Players lose their drum keys, so the pedal carries one. Design the holder; we need 3,000 a year.

It stands on a 3 mm steel base plate and is held by one M5 × 10 countersunk screw from below, which stands 7 mm above the plate. The key is T-shaped and weighs about 40 g. Its handle has a neck, 7 mm in diameter and 13.7 mm long between two thicker parts, and this is where it should be held, lying flat with its axis 14 mm above the plate and directly over the screw.

The player pushes the key in from above and pulls it out with one hand, thousands of times. It must not rattle or jump out while the pedal is played or carried. A red accent is welcome.

Thousands of snaps call for a springy plastic, so the clip is moulded in red acetal. Two arms grip the neck in a seat 0.08 mm smaller than its 7 mm, which stops rattle. The mouth is 6 mm, so each arm gives 0.5 mm as the key passes. With arms 1.6 mm thick at the root, that strains them by roughly 1%, which acetal takes again and again. Above the mouth the arms flare out to guide the key in.

The clip is 12 mm long, so it fits between the neck's thicker ends and the key cannot slide out lengthways.

The base is 15 mm wide. A pocket, open at one end, takes a standard M5 nut and keeps it from turning. The screw pulls the nut down on a 2 mm floor, so no thread depends on plastic. Only the screw hole is drilled afterwards.

The part in FreeCAD (millimetres):

```python
"""Key clip."""

import math

import FreeCAD as App
import Part
from FreeCAD import Vector

KEY_Z = 14
NECK_D = 7


def mirrored(half):
    return half + [(-x, *rest) for x, *rest in reversed(half) if x]


def outline(points):
    """A polygon; a third number rounds that corner."""
    corners = [Vector(p[0], p[1], 0) for p in points]
    arcs, ends = [], []
    for i, (corner, point) in enumerate(zip(corners, points)):
        if len(point) < 3:
            arcs.append(None)
            ends.append((corner, corner))
            continue
        radius = point[2]
        back = (corners[i - 1] - corner).normalize()
        ahead = (corners[(i + 1) % len(corners)] - corner).normalize()
        half_angle = back.getAngle(ahead) / 2
        length = radius / math.tan(half_angle)
        start, end = corner + back * length, corner + ahead * length
        middle = corner + (back + ahead).normalize() * (radius / math.sin(half_angle) - radius)
        arcs.append(Part.Arc(start, middle, end).toShape())
        ends.append((start, end))

    edges = []
    for i, arc in enumerate(arcs):
        if arc:
            edges.append(arc)
        edges.append(Part.LineSegment(ends[i][1], ends[(i + 1) % len(ends)][0]).toShape())
    return Part.Face(Part.Wire(edges))


CLIP_L, CLIP_FLOOR, CLIP_BASE, CLIP_GAP, CLIP_ARM, CLIP_MOUTH = 12, 2, 6, 8.3, 1.6, 6
CLIP_HOLE_D, CLIP_HOLE_DEPTH = 5.5, CLIP_FLOOR + 0.5
TAPER = 0.6


def neck_disc(radius):
    top, bottom = Vector(0, KEY_Z + radius, 0), Vector(0, KEY_Z - radius, 0)
    right, left = Vector(radius, KEY_Z, 0), Vector(-radius, KEY_Z, 0)
    return Part.Face(Part.Wire([Part.Arc(top, left, bottom).toShape(), Part.Arc(bottom, right, top).toShape()]))


def pocket_section(y, inset):
    x = (CLIP_GAP - 0.05) / 2 - inset
    bottom, top = CLIP_FLOOR + inset, CLIP_FLOOR + CLIP_BASE - inset
    return Part.makePolygon([Vector(-x, y, bottom), Vector(x, y, bottom), Vector(x, y, top), Vector(-x, y, top), Vector(-x, y, bottom)])


def clip_moulding():
    inner, outer, lip = CLIP_GAP / 2, CLIP_GAP / 2 + CLIP_ARM, CLIP_MOUTH / 2
    profile = outline(mirrored([(7.5, 0, 1), (7.5, CLIP_BASE, 1), (outer, CLIP_BASE, 0.6), (outer, KEY_Z + 3, 2), (8, KEY_Z + 8, 0.6), (6.3, KEY_Z + 9, 0.6),
                                (lip, KEY_Z + 2.5, 2), (lip, KEY_Z), (2.4, KEY_Z - 2), (2.4, KEY_Z - 3.2, 0.3), (inner, KEY_Z - 4.5, 1), (inner, CLIP_BASE - 0.5)]))
    profile = profile.cut(neck_disc(NECK_D / 2 - 0.04))

    # the section is widest at mid-length and tapers to both ends
    slope = math.tan(math.radians(TAPER))
    middle = profile.Faces[0].OuterWire
    inset = CLIP_L / 2 * slope
    end = middle.makeOffset2D(-inset, join=2).Wires[0].translated(Vector(0, 0, CLIP_L / 2))
    half = Part.makeLoft([middle, end], True)
    clip = half.fuse(half.mirror(Vector(0, 0, 0), Vector(0, 0, 1)))
    clip = clip.rotated(Vector(0, 0, 0), Vector(1, 0, 0), 90)

    # room for its nut
    depth = CLIP_L - 1.3
    pocket = Part.makeLoft([pocket_section(CLIP_L / 2, 0), pocket_section(CLIP_L / 2 - depth, depth * slope)], True, True)
    return clip.cut(pocket)


screw_hole = Part.makeCylinder(CLIP_HOLE_D / 2, 2 * CLIP_HOLE_DEPTH, Vector(0, 0, -CLIP_HOLE_DEPTH))

result = clip_moulding().cut(screw_hole)
Part.show(result)
```
